- Carries the upper arm's roll shaft inside a robot's shoulder yoke; 30 a year.
- Datum: roll axis, seen from the arm; lengths along it start straight above the yoke's pitch axis and are positive toward the arm.
- Bearings: two 6810 (50 × 65 × 7 mm) with a 27 mm spacer; the front one ends at 14.5.
- Cheek plates 58 mm to each side. Their 5 mm screw and dowel holes lie 68.5 and 79.5 below the axis, at -19.5, -5 and 9.5. The dowels are the one 68.5 below at 9.5 and the one 79.5 below at -19.5.
- A cover's walls pass below: 43.5 to each side, top at 60.5 below, corners rounded to 6.5.
- Gearhead, 42 mm, at 55.5 right and 27.5 below, on an 8 mm carriage plate with its front at 16.5. It slides 2.5 mm in all, sideways, pushed by two M4 set screws, 15.5 above and 56 below. Two M5 screws clamp it: 41 right, 54 below; 57 right, 6.5 above.
- Motor, 41 mm, at 44.5 right and 36.1 above, moving with it. To tension its own belt it also shifts 0.75 mm up or down.
- Arched cover: 79.5 mm inner radius.
- Bearing retainer on the rear, four M4 screws: 30 left, 30 above and below; 24 right, 36 below; 17 right, 36 above.
- Covers' M3 screws: in front and rear, 53.5 to each side and 56 below; in the sides, on seats 68 right and 41 left, 5 above, at -19 and -7.
- Loads: 53 N m bending the roll axis, 35 N m about it.

Bearings, gearhead and cheeks must keep their places to each other under 53 N m, so one block of 6061 is milled from both faces. It is 43 mm deep: two bearings, the spacer and a 2 mm lip in front. The bearing centres are 34 mm apart, so that moment puts 53/0.034 = 1,560 N on each. Their bore is 64.98 mm, a press fit, cut from the rear up to the lip.

Two legs, 13.5 mm thick, straddle the cover below with 1 mm of room and meet the cheeks. Each has four M5 threads and two dowels at opposite corners, 31 mm apart. Half the moment puts 26.5/0.031 = 855 N on a dowel, or 44 MPa.

Gearhead and motor pass through openings lengthened by the 2.5 mm of travel. The motor's leaves 0.75 mm all round, which its own shift uses up. The carriage lies in an 8 mm deep bed, flush with the front, and clamps on two M5 threads. The bed's wall and a leg's outer face take the set screws' push. Level with the roll axis that wall stands 37 right. There the motor's opening would end it 15.8 above the axis, and the upper screw's 2.5 mm tip, centred at 15.5, would hang 1 mm over the edge. So the wall's upper end steps back to 33.5, where it reaches 17.2 and backs the whole tip. That leaves 3.2 mm to the bearings' bore; the motor's opening leaves 2.6. The screw, 12 mm long, goes 3.5 mm further in, and keeps at least 4.2 mm of thread in the carriage.

The part in FreeCAD (millimetres):

```python
"""J3 housing. J3, or axis 3, is the upper arm's roll axis."""

import math
import FreeCAD as App
import Part
from FreeCAD import Vector

SHOULDER_OFFSET = 135
WALL = 2.5
RUN = 1  # between covers that turn against each other
EDGE = 0.4
PRESS = 0.02  # off a seat for a bearing, bush, pin or key (N7)
PITCH = {3: 0.5, 4: 0.7, 5: 0.8}
TONGUE_SIDE = 3
B6810_D = 65
MOTOR_38L_D = 38
FOLD_42_D = 42
CAN_WALL = 1.5  # the motor's housing

# J2
GAP, SHEET, TONGUE = 33, 4, 70
OUTER = 58
BOLT = 5

# J3
AT, MOTOR_AT = (55.5, -27.5), (44.5, 36.1)
SLIDE_TRAVEL = 2.5
EAR = 8
REAR, FRONT, HALF = -26.5, 16.5, 37
RETAINER = (4, [(-30, 30), (-30, -30), (24, -36), (17, 36)])
BAND_ALONG, BAND_HIGH, BAND_SEATS = (-19, -7), 5, (68, 41)

CARRIAGE_SCREW = 5
CARRIAGE_CLAMPS = [(41, -54), (57, 6.5)]
CARRIAGE_BED = [(31.5, -63), (48.5, -63, 3.2), (48.5, -51, 2), (64, -51), (64, -40), (80, -40), (80, 30), (33.5, 30),
                (33.5, 12, 6), (37, 5, 6), (37, -11, 6), (31.5, -22, 6)]  # steps back at the upper jack, whose tip would else hang over the motor's opening
LIP = 2  # in front of a roll unit's bearings
X = Vector(1, 0, 0)
Z = Vector(0, 0, 1)


def rounded(points, z):
    """An anticlockwise polygon of corners (x, y) or (x, y, radius)."""
    corners = []
    for before, here, after in zip(points[-1:] + points[:-1], points, points[1:] + points[:1]):
        corner = Vector(here[0], here[1], z)
        if len(here) == 2:
            corners.append((corner, None, corner))
            continue
        r = here[2]
        back = (Vector(before[0], before[1], z) - corner).normalize()
        on = (Vector(after[0], after[1], z) - corner).normalize()
        half = back.getAngle(on) / 2
        reach = r / math.tan(half)
        middle = corner + (back + on).normalize() * (r / math.sin(half) - r)
        corners.append((corner + back * reach, middle, corner + on * reach))
    edges = []
    for here, after in zip(corners, corners[1:] + corners[:1]):
        start, middle, end = here
        if middle is not None:
            edges.append(Part.Arc(start, middle, end).toShape())
        edges.append(Part.LineSegment(end, after[0]).toShape())
    return Part.Face(Part.Wire(edges))


def travelled(at, d, z):
    """What a circle covers as the gearhead slides."""
    x, y = at
    r, t = d / 2, SLIDE_TRAVEL / 2
    a, b = Vector(x - t, y - r, z), Vector(x + t, y - r, z)
    c, e = Vector(x + t, y + r, z), Vector(x - t, y + r, z)
    return Part.Face(Part.Wire([
        Part.LineSegment(a, b).toShape(),
        Part.Arc(b, Vector(x + t + r, y, z), c).toShape(),
        Part.LineSegment(c, e).toShape(),
        Part.Arc(e, Vector(x - t - r, y, z), a).toShape(),
    ]))


def drilling(at, along, d, depth, tap=0):
    """A drilled hole with its point, and its thread at the major diameter."""
    r = (round(d - PITCH[d], 2) if tap else d) / 2
    parts = [Part.makeCylinder(r, depth - tap, at + along * tap, along),
             Part.makeCone(r, 0, 0.6 * r, at + along * depth, along)]
    if tap:
        parts.append(Part.makeCylinder(d / 2, tap, at, along))
    return parts[0].multiFuse(parts[1:])


def thread(at, along, size, length):
    return drilling(at, along, size, length + 3 * PITCH[size], length)


def tapped(spots, z, along, size, length):
    return [thread(Vector(x, y, z), along, size, length) for x, y in spots]


leg_inside = GAP + SHEET + TONGUE_SIDE + RUN + WALL + 1
housing_floor = TONGUE + 2 * RUN + WALL + 1 - SHOULDER_OFFSET
shell_screws = [(s * (OUTER - 4.5), housing_floor + 3.5) for s in (1, -1)]


def cheek_pattern(dowelled):
    """Two rows of three, along the roll axis and below it: dowels at two opposite corners, screws at the rest."""
    middle, half = (FRONT + REAR) / 2, (FRONT - REAR) / 2 - 7
    return [(middle + k * half, housing_floor - 14.5 + row * 5.5)
            for k in (-1, 0, 1) for row in (1, -1) if (k == row) == dowelled]


def housing_outline():
    """A block on two legs. A rib between gearhead and motor carries the carriage."""
    h, floor, inner, outer, high = HALF, housing_floor, leg_inside, OUTER, BAND_HIGH
    bridge, toe = floor + 10, floor - 26
    seat, other = BAND_SEATS
    return rounded([
        (inner, floor, 7.5), (inner, toe, 2), (outer, toe, 2),
        (outer, bridge + 4), (h + 8, bridge + 4), (h + 8, high - 14), (seat, high - 14), (seat, high + 9, 3),
        (h + 8, high + 14), (h + 8, h + 5), (-12, h + 5, 10), (-h, h, 4),
        (-other, high + 6), (-other, high - 6), (-h, high - 16, 7),
        (-h, bridge, 7), (-outer, bridge, 2), (-outer, toe, 2), (-inner, toe, 2), (-inner, floor, 7.5),
    ], REAR)


def housing_holes():
    size, spots = RETAINER
    holes = tapped(spots, REAR, Z, size, 2 * size + 1)
    holes += tapped(CARRIAGE_CLAMPS, FRONT - EAR, -Z, CARRIAGE_SCREW, 9.5)
    holes += tapped(shell_screws, REAR, Z, 3, 8) + tapped(shell_screws, FRONT, -Z, 3, 8)
    for s, seat in zip((1, -1), BAND_SEATS):
        inward = X * -s
        holes += [thread(Vector(s * OUTER, y, z), inward, BOLT, OUTER - leg_inside + 2) for z, y in cheek_pattern(False)]
        holes += [drilling(Vector(s * OUTER, y, z), inward, BOLT - PRESS, OUTER - leg_inside + 1) for z, y in cheek_pattern(True)]
        holes += [thread(Vector(s * seat, BAND_HIGH, z), inward, 3, 6) for z in BAND_ALONG]
    return holes


housing = housing_outline().extrude(Z * (FRONT - REAR))
for at, d in [(AT, FOLD_42_D + 1), (MOTOR_AT, MOTOR_38L_D + 2 * CAN_WALL + 1.5)]:
    housing = housing.cut(travelled(at, d, REAR - 1).extrude(Z * (FRONT - REAR + 2)))

seat = B6810_D - PRESS
housing = housing.cut(Part.makeCylinder(seat / 2, FRONT - LIP - REAR, Vector(0, 0, REAR)))
housing = housing.cut(Part.makeCone(seat / 2 + EDGE, seat / 2, EDGE, Vector(0, 0, REAR)))
housing = housing.cut(Part.makeCylinder((B6810_D - 3) / 2, EAR + 1, Vector(0, 0, FRONT - EAR)))
housing = housing.cut(rounded(CARRIAGE_BED, FRONT - EAR).extrude(Z * (EAR + 1)))

for hole in housing_holes():
    housing = housing.cut(hole)

result = housing.removeSplitter()
Part.show(result)
```
